- Link between elbow and wrist of a 3 kg bench robot; it also houses both joints' drives. 150 a year.
- Datum: elbow axis, x toward the wrist, depth from the elbow reducer's seat.
- Elbow reducer: body 74, twelve M3 on an 84 circle.
- Wrist reducer at x = 295, facing the opposite way: seat at depth 64, flange 64, body 50, eight M3 on a 57 circle.
- Two motors along x: flanges at x = −46, depth 54, z = ±27.5; pilot 30, four M3 on a 45 circle.
- Two 25 mm gearboxes at x = 78.5 and 77.8, z = ±27.5: faces at depth 43, 20 mm bosses toward the elbow's side, M4 threads 18.5 either side along x. Each slides 1 mm either way.
- Belts run at depths 31 and 32.
- The upper arm passes at depth 8, with a 104 recess round the elbow; the column passes at depth 85.
- Elbow torque: 74 N m peak.
- The wrist turns 120° either way. 10° beyond that, a 4 mm pin in it, 37 from its axis, meets one of two in this part.
- To set the encoders, a 4 mm gauge pin passes into the upper arm at x = 45, z = −40, and into the wrist at x = 268, z = 27.
- Each motor's plug passes the rear wall by a slot of 15.5 × 6.5.
- Also screwed to it: a lid (fourteen M3), a belt cover (six M3), a cable guard (two M4), three cable clamps (M4) and an earth wire (M4).

A deep, tapering trough with drives inside suits sand casting in A356: one core makes the room, and three milling set-ups make the seats. It tapers from 112 mm at the motors to 72 at the wrist, where less has to fit.

The trough opens toward the column and stops at depth 79, which leaves 6 mm for a lid and its screws. Walls are 7 thick so that M3 threads fit in their rims. Strength asks for less: at x = 230 the full 74 N m gives only about 4 MPa.

A 5 mm web, milled to 3 at the gearboxes' seats, parts them from the belts. The gearboxes sit in milled guides 25.1 wide, with 6 mm holes for their M4 screws, so they slide to tighten the belts and stay square. Their screws are reached from the belt side.

Round the elbow the body rises as a 102 mm boss into the upper arm's recess. The wrist end stays solid round its reducer.

CAD program (build123d, mm):

```python
"""Forearm. The origin is on the elbow axis, x toward the wrist; the elbow reducer's seat is at y = 160, so the brief's depth is 160 - y."""

import math
from typing import NamedTuple
from build123d import *

FORE_L = 295
PX = (1, 0, 0)
NX = (-1, 0, 0)
PY = (0, 1, 0)
NY = (0, -1, 0)
PZ = (0, 0, 1)
CUT = Mode.SUBTRACT
PITCH_OF = {3: 0.5, 4: 0.7, 5: 0.8, 6: 1, 8: 1.25, 10: 1.5}  # ISO metric coarse
CLEAR = {3: 3.4, 4: 4.5, 5: 5.5}
LEAD_IN = 0.5
INNER_R = 4
ZERO_D = 4  # each axis has a pair of reamed holes of this size; a gauge pin through both holds it at a known angle while its encoder is set


class Reducer(NamedTuple):
    """A closed strain wave unit: its flange seats on z = 0 and its output looks up."""
    od: float
    flange_t: float
    pcd: float
    bolts: int
    bolt: int
    body: float
    depth: float
    out_z: float
    out_d: float
    out_pcd: float
    out_bolts: int
    out_bolt: int
    in_z: float
    in_d: float
    in_pcd: float
    shaft: float
    bore: float
    tapped: bool = False


class Servo(NamedTuple):
    """A servo motor with brake and encoder: its flange seats on z = 0 and its shaft looks up."""
    side: float
    corner: float
    flange_t: float
    pcd: float
    bolt: int
    pilot: float
    pilot_h: float
    shaft: float
    shaft_l: float
    stator_l: float
    brake_l: float
    length: float
    socket_w: float
    socket_h: float
    socket_l: float


SIZE20 = Reducer(95, 8, 84, 12, 3, 74, 25.5, 19, 62, 46, 8, 4, 31.5, 34, 27.5, 26, 21)
SIZE14 = Reducer(64, 7, 57, 8, 3, 50, 26.5, 22, 40, 30, 8, 3, 32.5, 27, 20.5, 18, 0, True)
SMALL = Servo(38, 50, 5, 45, 3, 30, 2.5, 8, 30, 42, 18, 72, 14, 5.5, 14)
WRIST_RANGE = 120
BELT_PITCH = 3
ELBOW_TEETH = (48, 24, 92)
WRIST_TEETH = (36, 24, 176)
BOX = 25
BOX_FACE = 11
BOX_NECK = 24
BOX_BOSS = 20
BOX_IN_L = 38
BOX_EAR_W = 12
BOX_SCREW_X = 18.5
BOX_TRAVEL = 1
BOX_PLAY = 0.1
EARTH_LUG_L = 14
ELBOW_SEAT = 160
FORE_HALVES, FORE_END, FORE_CORNER = [(-46, 56), (0, 54), (230, 36)], 331, 22
FORE_REAR = FORE_HALVES[0][0]
FORE_NEAR, FORE_SEAM, FORE_FAR, FORE_DRAFT = 81, 120, 140, 0.019  # plate, screws and caps swing past the column's side
FORE_SCREW_X, FORE_SCREW_PITCH, FORE_SCREW_N, FORE_SCREW_EDGE = -1, 42, 6, 3.6
FORE_WALL = 7
FORE_WEB = 115
FORE_STEP = 54
FORE_HEAD = 252
ELBOW_BOSS, ELBOW_FLOOR, BOX_SEAT, WRIST_SEAT = 102, 135.5, 117, 96
ELBOW_ZERO, WRIST_ZERO = (45, -40), (-27, 27)  # from their axes, with the elbow square and the wrist straight
WRIST_STOP_R = 37
WRIST_PIN_D = 4
WRIST_PIN_IN = 5.5
OVERRUN = 10
BOND_X, BOND_Y = 120, FORE_WEB + 0.5  # the earth screw on its bare spot
GUARD_X = (-37, 46)
GUARD_TONGUE = (90, 9)
GUARD_SCREW_X = (58, 82)
LEAD_CLAMP_X = 140
BREAK_X = 174
BREAK_Z = 13
PLUG_L = 18
MOTOR_Y, MOTOR_Z = BOX_SEAT - BOX_FACE, 27.5
LEAD_R, LEAD_W, LEAD_L = (SMALL.side + SMALL.socket_h) / 2, 6.5, 15.5  # the slot that a small motor's plug passes
BELT_COVER_SCREWS = (130, 190, 250)


def frame(origin, up, x=None):
    return Location(Plane(origin, z_dir=up) if x is None else Plane(origin, x, up))


def point(place, x=0, y=0, z=0):
    return tuple(round(v, 4) for v in (place * Pos(x, y, z)).position)


def polar(r, angle):
    return r * math.cos(math.radians(angle)), r * math.sin(math.radians(angle))


def circle_of(place, pcd, count, z=0, start=0):
    return [point(place, *polar(pcd / 2, start + 360 * k / count), z) for k in range(count)]


def disc(d, *centres):
    with BuildSketch() as sketch:
        with Locations(*(centres or [(0, 0)])):
            Circle(d / 2)
    return sketch.sketch


def panel(a0, a1, b0, b1, r=0):
    with BuildSketch() as sketch:
        with Locations(((a0 + a1) / 2, (b0 + b1) / 2)):
            Rectangle(abs(a1 - a0), abs(b1 - b0))
        if r:
            fillet(sketch.vertices(), r)
    return sketch.sketch


def outline(*corners):
    """A polygon; a third number rounds that corner."""
    with BuildSketch() as sketch:
        with BuildLine():
            Polyline(*[c[:2] for c in corners], close=True)
        make_face()
        for c in corners:
            if len(c) > 2:
                fillet(sketch.vertices().sort_by_distance((*c[:2], 0))[0], c[2])
    return sketch.sketch


def slots(w, *ends):
    with BuildSketch() as sketch:
        for a, b in ends:
            SlotCenterPoint(((a[0] + b[0]) / 2, (a[1] + b[1]) / 2), b, w)
    return sketch.sketch


def at_y(y, sketch):
    return Plane.XZ.offset(-y) * sketch


def along_x(sketch, x0, x1, mode=Mode.ADD):
    return extrude(Plane.YZ.offset(x0) * sketch, x1 - x0, dir=PX, mode=mode)


def along_y(sketch, y0, y1, mode=Mode.ADD):
    return extrude(at_y(y0, sketch), y1 - y0, dir=PY, mode=mode)


def along_z(sketch, z0, z1, mode=Mode.ADD):
    return extrude(Plane.XY.offset(z0) * sketch, z1 - z0, dir=PZ, mode=mode)


def turned(*section):
    """The section (radius, height) revolved about z."""
    with BuildPart() as body:
        revolve(Plane.XZ * outline(*section), Axis.Z)
    return body.part


class Holes(NamedTuple):
    """Like holes, entered from the side that way points to."""
    name: str
    way: tuple
    at: list
    d: float
    deep: float
    kind: str = "drill"  # drill, tap, ream; seat (bored H7) and recess (milled) have flat floors
    through: bool = False
    head: tuple = ()  # counterbore: diameter and depth; countersink: diameter
    shallow: bool = False  # a blind thread close to the far face has a flat floor

    @property
    def drilled(self):
        """A blind thread's core hole goes some pitches deeper."""
        return self.deep + ((1.6 if self.shallow else 4) * PITCH_OF[self.d] if self.kind == "tap" and not self.through else 0)

    def section(self):
        r, top = self.d / 2, 0 if self.head or self.kind in ("seat", "recess") else 0.2
        mouth = [(r, top)]
        if self.kind == "seat":
            mouth = [(r + LEAD_IN, 0), (r, -LEAD_IN)]
        elif len(self.head) == 1:
            mouth = [(self.head[0] / 2, 0), (r, r - self.head[0] / 2)]
        elif self.head:
            mouth = [(self.head[0] / 2, 0), (self.head[0] / 2, -self.head[1]), (r, -self.head[1])]
        core = r - PITCH_OF[self.d] / 2 if self.drilled > self.deep else 0
        foot = [(core, -self.deep), (core, -self.drilled)] if core else []
        return [(0, top), *mouth, (r, -self.deep), *foot, (0, -self.drilled)]

    def screws(self, lift=0):
        """Where screws sit: lift above the mouth, or down in the counterbore."""
        return [frame(p, self.way) * Pos(0, 0, lift - (self.head[1] if len(self.head) > 1 else 0)) for p in self.at]

    def threads(self):
        return [{"male": False, "d": self.d, "pitch": PITCH_OF[self.d], "from": list(p), "to": [a - self.deep * b for a, b in zip(p, self.way)]} for p in self.at]


def table(*rows):
    return {row.name: row for row in rows}


def drill(rows):
    for row in rows.values():
        tool = turned(*row.section())
        with Locations(*[frame(p, row.way) for p in row.at]):
            add(tool, mode=CUT)


def pitch_r(teeth):
    return teeth * BELT_PITCH / (2 * math.pi)


def centres(teeth):
    """The distance between two pulleys at which their belt is taut."""
    r1, r2, c = pitch_r(teeth[0]), pitch_r(teeth[1]), teeth[2] * BELT_PITCH / 2
    for _ in range(30):
        a = math.asin((r1 - r2) / c)
        c = (teeth[2] * BELT_PITCH - r1 * (math.pi + 2 * a) - r2 * (math.pi - 2 * a)) / (2 * math.cos(a))
    return c


ELBOW_BOX_X = math.sqrt(centres(ELBOW_TEETH) ** 2 - MOTOR_Z ** 2)
WRIST_BOX_X = FORE_L - math.sqrt(centres(WRIST_TEETH) ** 2 - MOTOR_Z ** 2)
ELBOW_UNIT = frame((0, ELBOW_SEAT, 0), PY, (ELBOW_BOX_X, 0, MOTOR_Z))
WRIST_UNIT = frame((FORE_L, WRIST_SEAT, 0), NY, (WRIST_BOX_X - FORE_L, 0, -MOTOR_Z))
FORE_MOTORS = [frame((FORE_REAR, MOTOR_Y, s * MOTOR_Z), PX, (0, -s, 0)) for s in (1, -1)]  # their sockets face each other
BOXES = [Pos(ELBOW_BOX_X, MOTOR_Y, MOTOR_Z), Pos(WRIST_BOX_X, MOTOR_Y, -MOTOR_Z)]


def flange_holes(name, unit, place, way, deep, through):
    return Holes(name, way, circle_of(place, unit.pcd, unit.bolts), unit.bolt, deep, "tap", through)


def motor_holes(name, motor, places, way, deep):
    """A small motor, as both are here, is screwed into its wall; the screws of any other pass through."""
    at = [p for place in places for p in circle_of(place, motor.pcd, 4, start=45)]
    return Holes(name, way, at, motor.bolt, deep, "tap", True) if motor == SMALL else Holes(name, way, at, CLEAR[motor.bolt], deep, through=True)


def zero_hole(name, way, at, deep, through=True):
    return Holes(name, way, [at], ZERO_D, deep, "ream", through)


def lead_slot(place):
    """The two centres of the slot in front of a small motor's socket."""
    return [point(place, s * (LEAD_L - LEAD_W) / 2, LEAD_R) for s in (1, -1)]


def fore_half(x):
    for (x0, h0), (x1, h1) in zip(FORE_HALVES, FORE_HALVES[1:]):
        if x <= x1:
            return h0 + (h1 - h0) * (x - x0) / (x1 - x0)
    return FORE_HALVES[-1][1]


def fore_outline(inset=0, rear=FORE_REAR, end=None, corner=0):
    """Tapered sides; the wrist end is rounded, or cut off at end."""
    bends = [(x, h - inset) for x, h in FORE_HALVES[1:] if x > rear]
    side = [(rear, fore_half(rear) - inset, *[corner] * bool(corner)), *bends, (end or FORE_END - inset, FORE_HALVES[-1][1] - inset, corner or 2 if end else FORE_CORNER - inset)]
    return outline(*[(c[0], -c[1], *c[2:]) for c in side], *side[::-1])


def fore_section(y, inset=0, rear=FORE_REAR):
    return at_y(y, fore_outline(inset + FORE_DRAFT * (y - FORE_NEAR), rear))


def forearm_outside(stock=0):
    with BuildPart() as boss:  # flush with the rear
        loft([at_y(y, disc(ELBOW_BOSS - (y - FORE_FAR) / 20)) for y in (FORE_FAR, ELBOW_SEAT + stock)], ruled=True)
        along_z(panel(-ELBOW_BOSS, FORE_REAR - stock, FORE_FAR, ELBOW_SEAT + 5), -60, 60, CUT)
    with BuildPart() as body:
        loft([fore_section(y, rear=FORE_REAR - stock) for y in (FORE_NEAR - stock, FORE_FAR)], ruled=True)
        along_z(outline((FORE_STEP + stock, FORE_SEAM + stock), (FORE_END + 5, FORE_SEAM + stock), (FORE_END + 5, FORE_FAR + 1), (FORE_STEP + stock * 0.7, FORE_FAR + 1)), -60, 60, CUT)
        add(boss.part)
    return body.part


def forearm_room(stock=0):
    with BuildPart() as room:
        along_y(fore_outline(FORE_WALL, FORE_REAR + FORE_WALL, FORE_HEAD, INNER_R + 1), FORE_NEAR - stock - 1, ELBOW_FLOOR)
        along_z(outline((FORE_STEP - 6, FORE_WEB), (FORE_END, FORE_WEB), (FORE_END, FORE_FAR), (FORE_STEP + 8, FORE_FAR), (FORE_STEP + 8, FORE_SEAM + 2), (FORE_STEP - 6, FORE_SEAM + 2)), -60, 60, CUT)
        along_y(disc(SIZE20.body - 6), ELBOW_FLOOR - 1, ELBOW_SEAT + stock + 1)
        along_y(disc(SIZE14.body - 6, (FORE_L, 0)), WRIST_SEAT - 2, FORE_SEAM + stock + 1)
        along_y(disc(SIZE14.od - 4, (FORE_L, 0)), FORE_NEAR - stock - 1, WRIST_SEAT - 2)
        for spot in (BOND_SPOT, GUARD_SEAT) if stock else ():
            along_y(panel(max(spot[0], FORE_STEP - 6), *spot[1:]), BOND_Y - stock, BOND_Y, CUT)
    return room.part


def fore_screws():
    sides = [(x := FORE_SCREW_X + k * FORE_SCREW_PITCH, s * (fore_half(x) - FORE_SCREW_EDGE)) for k in range(FORE_SCREW_N) for s in (1, -1)]
    return sides + [(FORE_REAR + FORE_SCREW_EDGE, s * (MOTOR_Z + SMALL.side / 2 + 2)) for s in (1, -1)]


BELT_COVER_AT = [(x, s * (fore_half(x) - 4.5)) for x in BELT_COVER_SCREWS for s in (1, -1)]
BOX_SCREWS = [(s * BOX_SCREW_X, 0) for s in (1, -1)]
BOX_GUIDES = [(x - BOX_NECK - 4, x + BOX / 2 + 4, z - (BOX + BOX_PLAY) / 2, z + (BOX + BOX_PLAY) / 2, 4.2) for x, _, z in map(point, BOXES)]
BOX_SEATS = [(x - BOX_IN_L + 3, x + BOX_NECK + 4, z - BOX_EAR_W / 2 - 1, z + BOX_EAR_W / 2 + 1, 4.2) for x, _, z in map(point, BOXES)]
FORE_LEADS = [lead_slot(place) for place in FORE_MOTORS]
WRIST_STOP_ANGLE = 180 - WRIST_RANGE - OVERRUN - 2 * math.degrees(math.asin(WRIST_PIN_D / 2 / WRIST_STOP_R))
BOND_SPOT = (BOND_X - EARTH_LUG_L - 4, BOND_X + 6, -6, 6, 4.2)
GUARD_SEAT = (GUARD_X[1] - 4, GUARD_TONGUE[0] + 2, -GUARD_TONGUE[1] - 0.5, GUARD_TONGUE[1] + 0.5, 4.2)
LOW_CLAMPS = [(LEAD_CLAMP_X, FORE_WEB, 0)] + [(BREAK_X + PLUG_L / 2, FORE_WEB, -s * BREAK_Z) for s in (1, -1)]
FORE_HOLES = table(
    Holes("earth screw", NY, [(BOND_X, BOND_Y, 0)], 4, FORE_SEAM - BOND_Y, "tap", True),
    Holes("guard screws", NY, [(x, BOND_Y, 0) for x in GUARD_SCREW_X], 4, FORE_SEAM - BOND_Y, "tap", True),
    Holes("cable clamps", NY, LOW_CLAMPS, 4, FORE_SEAM - FORE_WEB, "tap", True),
    Holes("wrist flange seat", NY, [(FORE_L, FORE_NEAR, 0)], SIZE14.od + 1, WRIST_SEAT - FORE_NEAR, "recess"),
    Holes("wrist reducer bore", NY, [(FORE_L, WRIST_SEAT, 0)], SIZE14.body, FORE_SEAM - WRIST_SEAT, "seat", True),
    Holes("plate screws", NY, [(x, FORE_NEAR, z) for x, z in fore_screws()], 3, 7, "tap"),
    Holes("elbow reducer bore", PY, [(0, ELBOW_SEAT, 0)], SIZE20.body, ELBOW_SEAT - ELBOW_FLOOR, "seat", True),
    flange_holes("elbow flange screws", SIZE20, ELBOW_UNIT, PY, 10, False),
    zero_hole("elbow zero", PY, (ELBOW_ZERO[0], FORE_FAR, ELBOW_ZERO[1]), FORE_FAR - ELBOW_FLOOR + 1),
    zero_hole("wrist zero", PY, (FORE_L + WRIST_ZERO[0], FORE_SEAM, WRIST_ZERO[1]), FORE_SEAM - FORE_NEAR),
    Holes("wrist stop pins", NY, [(FORE_L + x, FORE_NEAR, z) for s in (1, -1) for x, z in [polar(WRIST_STOP_R, s * WRIST_STOP_ANGLE)]], WRIST_PIN_D, WRIST_PIN_IN, "ream"),
    Holes("wrist flange screws", PY, circle_of(WRIST_UNIT, SIZE14.pcd, SIZE14.bolts, WRIST_SEAT - FORE_SEAM), CLEAR[3], FORE_SEAM - WRIST_SEAT, through=True),
    Holes("gearbox shafts", PY, [(x, FORE_SEAM, z) for x, _, z in map(point, BOXES)], BOX_BOSS + 2 * BOX_TRAVEL + 0.5, FORE_SEAM - BOX_SEAT, through=True),
    Holes("gearbox screws", PY, [(x + a, FORE_SEAM, z + b) for x, _, z in map(point, BOXES) for a, b in BOX_SCREWS], 4 + 2 * BOX_TRAVEL, FORE_SEAM - BOX_SEAT, through=True),
    Holes("belt cover screws", PY, [(x, FORE_SEAM, z) for x, z in BELT_COVER_AT], 3, 6, "tap"),
    Holes("motor pilots", NX, [point(m) for m in FORE_MOTORS], SMALL.pilot, FORE_WALL, "seat", True),
    motor_holes("motor screws", SMALL, FORE_MOTORS, NX, FORE_WALL))

with BuildPart() as forearm:
    add(forearm_outside())
    add(forearm_room(), mode=CUT)
    for seat in BOX_GUIDES + BOX_SEATS:
        along_y(panel(*seat), FORE_NEAR, BOX_SEAT, CUT)
    along_x(slots(LEAD_W, *[[p[1:] for p in ends] for ends in FORE_LEADS]), FORE_REAR, FORE_REAR + FORE_WALL, CUT)
    for spot in (BOND_SPOT, GUARD_SEAT):
        along_y(panel(*spot), FORE_WEB - 1, BOND_Y, CUT)
    drill(FORE_HOLES)

result = forearm.part
```
